Each of the two hooks that hold a drone's cargo box needs a pivot bearing on the latch plate. That makes 80 a year. Datum: plate's top face, directly under the pivot; x along the pivot pin, y outward.

The pin is 4 mm in diameter and lies at z = 24.2. The hook measures 8.5 mm over its bush flanges. It hangs down through a slot in the plate, 10 mm wide, that starts at y = −7 and runs outward. It swings 28° outward to open, so nothing may stand in its way below the pin or on the outer side. M3 screws come up through the plate at (±16, −3) and reach 6 mm above it.

When a fall is arrested, the box pulls the hook down with 150 N. The pin must stay square, or the hook binds.

The load pushes the fork onto the plate, so its screws mainly locate it. The part's real task is to keep the pin square and the hook free.

I mill it from a block of 6061-T6. Both cheeks are reamed for the pin in one pass, which puts the two holes in line. The gap of 8.8 mm leaves the hook 0.3 mm of end play. Each cheek is 4.1 mm thick and takes 75 N: 75 / (4 × 4.1) = 4.6 MPa under the pin.

The cheeks are 18 mm deep in y. They are joined only by a low bridge at the inner edge, 6 mm thick and 8 mm high. From y = −6 outward the gap is open right down to the plate, so the hook can hang and swing.

Feet 6 mm high spread to 40 mm and give the M3 threads their full 6 mm. A small chamfer on one side leads the pin in.

CAD program (OpenSCAD, mm):

```openscad
// Hook fork.

$fn = 96;
eps = 0.01;

LEAD_IN = 0.4;
PLATE_T = 1.2;
LOWER_TOP = 394;
LOWER_Z = LOWER_TOP - PLATE_T;
POST_L = 114;
LATCH_T = 2;
LATCH_Z = LOWER_Z - POST_L - LATCH_T;
LATCH_TOP = LATCH_Z + LATCH_T;
HOOK_Z = 303;
FORK_W = 17;
FORK_GAP = 8.8;
FORK_Y = [-12, 6];
FORK_WEB = [6, 8];
FORK_FOOT = [40, 6];
FORK_SCREW_X = 16;
PIN_D = 4;

// Chamfers the mouth of a hole that runs down from the origin.
module lead_in(d, size = LEAD_IN) {
    translate([0, 0, -2 * size])
        cylinder(h = 2 * size + eps, r1 = d / 2 - size, r2 = d / 2 + size + eps);
}

// Points of a square corner at p, rounded by r, on the way from a to b.
function corner(a, p, b, r) =
    let (u = (a - p) / norm(a - p), v = (b - p) / norm(b - p), steps = $fn / 4)
    r == 0 ? [p] :
    [for (i = [0:steps])
        let (t = 90 * i / steps)
        p + r * (u * (1 - sin(t)) + v * (1 - cos(t)))];

// A face through [x, y, corner radius], with square corners.
module rounded_outline(points) {
    n = len(points);
    xy = [for (p = points) [p[0], p[1]]];
    polygon([for (i = [0:n - 1])
        each corner(xy[(i + n - 1) % n], xy[i], xy[(i + 1) % n], points[i][2])]);
}

FORK_H = HOOK_Z - LATCH_TOP + 6;

module fork_outline() {
    half = [
        [FORK_FOOT[0] / 2, 0, 0],
        [FORK_FOOT[0] / 2, FORK_FOOT[1], 1],
        [FORK_W / 2, FORK_FOOT[1], 3.5],
        [FORK_W / 2, FORK_H, 1],
        [FORK_GAP / 2, FORK_H, 0],
        [FORK_GAP / 2, FORK_WEB[1], 3.5]
    ];
    rounded_outline([
        each half,
        for (i = [len(half) - 1:-1:0]) [-half[i][0], half[i][1], half[i][2]]
    ]);
}

module fork() {
    difference() {
        translate([0, FORK_Y[1], 0])
            rotate([90, 0, 0])
                linear_extrude(FORK_Y[1] - FORK_Y[0])
                    fork_outline();

        translate([-FORK_GAP / 2, FORK_Y[0] + FORK_WEB[0], -eps])
            cube([FORK_GAP, 20, FORK_H + 2 * eps]);

        translate([0, 0, HOOK_Z - LATCH_TOP])
            rotate([0, 90, 0]) {
                cylinder(h = FORK_W + 2 * eps, d = PIN_D, center = true);
                translate([0, 0, FORK_W / 2])
                    lead_in(PIN_D);
            }

        for (x = [-FORK_SCREW_X, FORK_SCREW_X])
            translate([x, (FORK_Y[0] + FORK_Y[1]) / 2, -eps])
                cylinder(h = FORK_FOOT[1] + 2 * eps, r = 1.5);  // M3
    }
}

fork();
```
